- Fixed part of a model sailplane's horizontal tail, on top of the fin. With its elevator it needs at least 0.036 m².
- Datum: the fin's top face, midway between its two screws; x aft, z up.
- Fin top: up to 15 mm wide, from x -35 to x 26.
- Screws at x -15 and 15. They clamp through a plate 42 x 10 mm, whose underside lies at z 4.6 and whose two 5.6 mm sleeves stand on the fin.
- Stiffener: carbon tube, 2.5 mm outside, 1.5 mm inside, 400 mm long, across the span at x 0, z 1.4.
- Elevator: hinge at x 29, z 4.2, 428 mm long; chord 24 mm; 15° each way; front face sloped 10°. Hinge tape 19 mm wide.
- Load: 8 N up or down in a 25 m/s dive.
- Keep it light: it sits far behind the balance point.
- 6,000 a year.

Low mass and a true section matter most, so I mould it in foam, 150 kg/m³, parted on its middle plane. The section is symmetric, since the load comes from either side.

A span of 488 mm and a centre chord of 99 mm give 0.040 m² with the elevator. The chord falls to 76 mm at 200 mm out, and the tips are rounded.

The carbon tube lies in a groove that opens downward. Half the load, 4 N at 112 mm, would put about 340 MPa into the tube even if the foam carried nothing.

Underneath, a flat seat 68 x 16 mm drops over the fin's top by up to 1.5 mm and keeps the tail square. A recess above takes the plate. Its sleeves pass through the 4.6 mm of foam between, so the screws do not crush it.

Below the hinge line the panel's rear face slopes 10° forward. With the elevator's 10° that clears the 15° throw.

CAD program (FreeCAD, mm):

```python
"""Tailplane. x runs aft and z up, as in the brief, whose datum lies here at x 1039, y 0, z 260."""

import math
import FreeCAD as App
import Part
from FreeCAD import Vector

X, Y, Z = Vector(1, 0, 0), Vector(0, 1, 0), Vector(0, 0, 1)
EDGE = 2.8  # trailing edges; thick enough for the beads to fill
TAIL_Z = 262
FIN_TOP_Z = 260
TAIL_ROWS = [(0, 993, 99, 7), (200, 1016, 76, 5.8), (224, 1026, 66, 5), (237, 1043, 48, 4.4), (244, 1068, 21, 3.8)]  # station, leading edge's x, chord, thickness
TAILPLANE = [(-s, *rest) for s, *rest in TAIL_ROWS[:0:-1]] + TAIL_ROWS
TAIL_SCREWS_X = (1024, 1054)
TAIL_PLATE, TAIL_PLATE_Z, SLEEVE_D = (42, 10), 264.6, 5.6
STIFFENER_D = 2.5
TAIL_STIFFENER_X = 1039
TAIL_STIFFENER_L = 400
TAIL_STIFFENER_Z = TAIL_Z - 0.6
HINGE_GAP = 0.6
TAIL_SINK = 0.2
STRIP_W, STRIP_T = 19, 0.15  # the hinge tape's width and thickness; the mould can't fill a thin foam web, so the hinge is glass-filament tape


def station(foil, s):
    """Leading edge, chord and thickness of a flying surface at a station."""
    k = min(max(sum(row[0] <= s for row in foil) - 1, 0), len(foil) - 2)
    a, b = foil[k:k + 2]
    return [p + (q - p) * (s - a[0]) / (b[0] - a[0]) for p, q in zip(a[1:], b[1:])]


def profile(f, thick, side):
    """Height of the top (1) or underside (-1) at a fraction f of the chord: NACA four-digit thickness."""
    half = 5 * (thick - 0.3 * EDGE) * (0.2969 * math.sqrt(f) - 0.126 * f - 0.3516 * f ** 2 + 0.2843 * f ** 3 - 0.1036 * f ** 4) + f * EDGE / 2
    return side * half


def skin(foil, x, s, side):
    """The point at x and station s on the top (1) or underside (-1)."""
    nose, chord, thick = station(foil, s)
    return Vector(x, s, TAIL_Z + profile((x - nose) / chord, thick, side))


def rib(s, nose, chord, thick):
    """One section, from the trailing edge round the nose and back."""
    points = [Vector(nose + chord * (k / 10) ** 2, s, TAIL_Z + profile((k / 10) ** 2, thick, math.copysign(1, k))) for k in range(-10, 11)]
    curve = Part.BSplineCurve()
    curve.interpolate(Points=points, Parameters=[float(k) for k in range(21)])
    return Part.Wire([curve.toShape(), Part.makeLine(points[-1], points[0])])


def panel(foil):
    return Part.makeLoft([rib(*row) for row in foil], True, True)


def between(at, *outlines):
    """A solid with flat sides from one outline to the next."""
    wires = []
    for outline in outlines:
        points = [at.multVec(Vector(*p)) for p in outline]
        wires.append(Part.makePolygon(points + points[:1]))
    return Part.makeLoft(wires, True, True)


def oblong(long, wide, z):
    return [(-long / 2, -wide / 2, z), (long / 2, -wide / 2, z), (long / 2, wide / 2, z), (-long / 2, wide / 2, z)]


def pocket(at, long, wide, deep, flare):
    """A hollow whose floor lies on the plane and whose walls open by flare."""
    wider = 2 * deep * math.tan(math.radians(flare))
    return between(at, oblong(long, wide, 0), oblong(long + wider, wide + wider, deep))


def channel(start, end, wide, out, deep=18):
    """A groove whose round bottom is centred on the line from start to end; it opens toward out, with draft."""
    lean = X * (deep * math.tan(math.radians(1)))
    a, b = start - X * (wide / 2), start + X * (wide / 2)
    arc = Part.Arc(a, start - out * (wide / 2), b).toShape()
    sides = Part.makePolygon([b, b + out * deep + lean, a + out * deep - lean, a])
    return Part.Face(Part.Wire([arc] + sides.Edges)).extrude(end - start)


def control(foil, start, end, sink):
    """Placement and length of a hinge that runs along the top from start to end (x, station): x aft along the top face, y along the hinge."""
    a, b = (skin(foil, x, s, 1) - Z * sink for x, s in (start, end))
    middle = (start[1] + end[1]) / 2
    trailing = skin(foil, sum(station(foil, middle)[:2]), middle, 1)
    line = (b - a).normalize()
    normal = (trailing - a).cross(line).normalize()
    return App.Placement(a, App.Rotation(line.cross(normal), line, normal, "ZXY")), (b - a).Length


def hinge_room(at, length, bevel):
    """What the fixed panel lacks behind the hinge: bevelled in front, and wider underneath."""
    slope = math.tan(math.radians(bevel))
    return between(at, *([(z * slope - HINGE_GAP / 2, -ends, z), (70, -ends, z), (70, length + ends, z), (z * slope - HINGE_GAP / 2, length + ends, z)]
                         for z, ends in ((2, 0.8), (-18, 3.8))))


def strip_recess(at, length):
    place = at * App.Placement(Vector(0, length / 2, -STRIP_T), App.Rotation())
    return pocket(place, STRIP_W + 0.2, round(length - 2) + 0.4, 2, 20)


def tailplane_hollows():
    """What the tailplane's mould forms from below, and from above."""
    hinge, length = control(TAILPLANE, (1068, -214), (1068, 214), TAIL_SINK)
    middle = sum(TAIL_SCREWS_X) / 2
    half = (TAIL_STIFFENER_L + 1) / 2
    below = [
        hinge_room(hinge, length, 10),
        pocket(App.Placement(Vector(middle - 5, 0, FIN_TOP_Z), App.Rotation(X, 180)), 76, 16, 5, 10),
        channel(Vector(TAIL_STIFFENER_X, -half, TAIL_STIFFENER_Z), Vector(TAIL_STIFFENER_X, half, TAIL_STIFFENER_Z), STIFFENER_D + 0.2, Z * -1, 8),
    ]
    above = [
        strip_recess(hinge, length),
        pocket(App.Placement(Vector(middle, 0, TAIL_PLATE_Z), App.Rotation()), TAIL_PLATE[0] + 0.4, TAIL_PLATE[1] + 0.4, 5, 10),
        *(Part.makeCone(SLEEVE_D / 2, SLEEVE_D / 2 + 0.15, 9, Vector(x, 0, FIN_TOP_Z - 1)) for x in TAIL_SCREWS_X),
    ]
    return below, above


foam = panel(TAILPLANE)
hollows = tailplane_hollows()
for hollow in hollows[0] + hollows[1]:
    foam = foam.cut(hollow)

result = foam
Part.show(result)
```
